This is the face to which customers bolt their own grippers, at the end of a clean-room robot arm. Measure from the tool face, upward into the arm.

On the tool side it must follow ISO 9409-1-63-4-M6: 80 h8 outside, a 40 H7 recess 6 deep, four M6 threads on a 63 circle at 45°, and a 6 H7 pin hole on the same circle at 0°. On the arm side it sits on the output disc of a reducer. The disc is 48 across, its face 10 above the tool face, with six M4 threads on a 28 circle. The arm's fixed end begins 12 above the tool face.

It carries 8 kg, a torque of up to 28 N m, and about 13 N m of tilt when the tool is held level. Tools are changed often, and nothing may flake off over open wafers. 60 a year.

Frequent tool changes wear threads, and paint would flake over the wafers. So the flange is bare 304 stainless, passivated. Stainless screws gall in 304 threads, though, and then shed metal: the tool's M6 screws need a thin smear of clean-room PFPE grease at every change. It is a round part, turned from bar, then drilled, tapped and reamed.

The body is 11 mm thick, which leaves 1 mm to the arm's fixed end. The top 1 mm is bored to 48 and drops over the reducer's disc, so that the standard's recess runs true with the axis.

The six M4 screws go up from inside the 40 mm recess, through the 4 mm of steel left there. Countersunk heads keep the recess clear for the tool's pilot. At 28 N m each screw has to hold 28 / 0.014 / 6 = 333 N, which friction under a tight high-strength M4 covers.

The M6 threads run through the full 11 mm, nearly twice their diameter. They are open at the top, where a longer screw would come out and could jam against the arm's fixed parts as the flange turns. The customer's drawing therefore limits the screws to 11 mm of reach from the tool face, and calls for the grease. The pin hole goes through as well, so the same limit holds for the tool's pin. The hole is reamed to 6 H7 (6.000 to 6.012), and the model has it in the middle, at 6.006; at 6.02 it would be 0.008 over the upper limit. The pin has to slip in at every change, and a dowel of 6 m6 (6.004 to 6.012) can be 0.012 too thick for that. The drawing therefore asks for a pin of 6 h6 (5.992 to 6.000), pressed into a hole of 6 R7 (5.977 to 5.989) in the tool, as it could drop out of an H7 hole over the wafers, and the designer of the arm's own wafer gripper is asked to change its 6 m6 pin likewise. A 16 mm hole passes through the middle.

The model, in CadQuery:

```python
"""Tool flange."""

import cadquery as cq

HAND_DROP = 80
TOOL_SEAT = 58
TOOL_PCD, TOOL_D, TOOL_PILOT, TOOL_PILOT_DEPTH, TOOL_M = 63, 79.97, 40, 6, 6  # ISO 9409-1-63-4-M6: 80 h8 outside, 40 H7 inside, and a pin hole 6 H7 on the pitch circle
TOOL_DOWEL = (TOOL_PCD / 2, 0)
out, out_d, out_pcd, out_screws, out_m = 12, 48, 28, 6, 4
CLEAR = {2.5: 2.9, 3: 3.4, 4: 4.5, 5: 5.5, 6: 6.6, 8: 9, 10: 11}

face = HAND_DROP - TOOL_SEAT - out
pilot_floor = cq.Workplane(cq.Plane((0, 0, TOOL_PILOT_DEPTH), (1, 0, 0), (0, 0, -1)))

flange = (
    cq.Workplane("XY")
    .circle(TOOL_D / 2)
    .extrude(face + 1)
    .edges("%CIRCLE")
    .chamfer(0.5)
)

# Bores with a lead-in chamfer
flange = (
    flange.faces(">Z").workplane().hole(out_d, 1)
    .faces(">Z").edges(cq.selectors.RadiusNthSelector(0)).chamfer(0.3)
)
flange = (
    flange.faces("<Z").workplane().hole(TOOL_PILOT, TOOL_PILOT_DEPTH)
    .faces("<Z").edges(cq.selectors.RadiusNthSelector(0)).chamfer(0.5)
)
flange = flange.faces("<Z").workplane().hole(16)

flange = (
    flange.copyWorkplane(pilot_floor)
    .polarArray(out_pcd / 2, 0, 360, out_screws)
    .cskHole(CLEAR[out_m], 2 * 1.12 * out_m, 90, depth=face - TOOL_PILOT_DEPTH)
)

# Open at the top: the customer's drawing limits the tool's screws and pin to 11 of reach, and calls for PFPE grease on the screws
flange = flange.faces(">Z").workplane().polarArray(TOOL_PCD / 2, 45, 360, 4).hole(TOOL_M)
flange = flange.faces(">Z").workplane().pushPoints([TOOL_DOWEL]).hole(6.006)  # the middle of 6 H7

result = flange
```
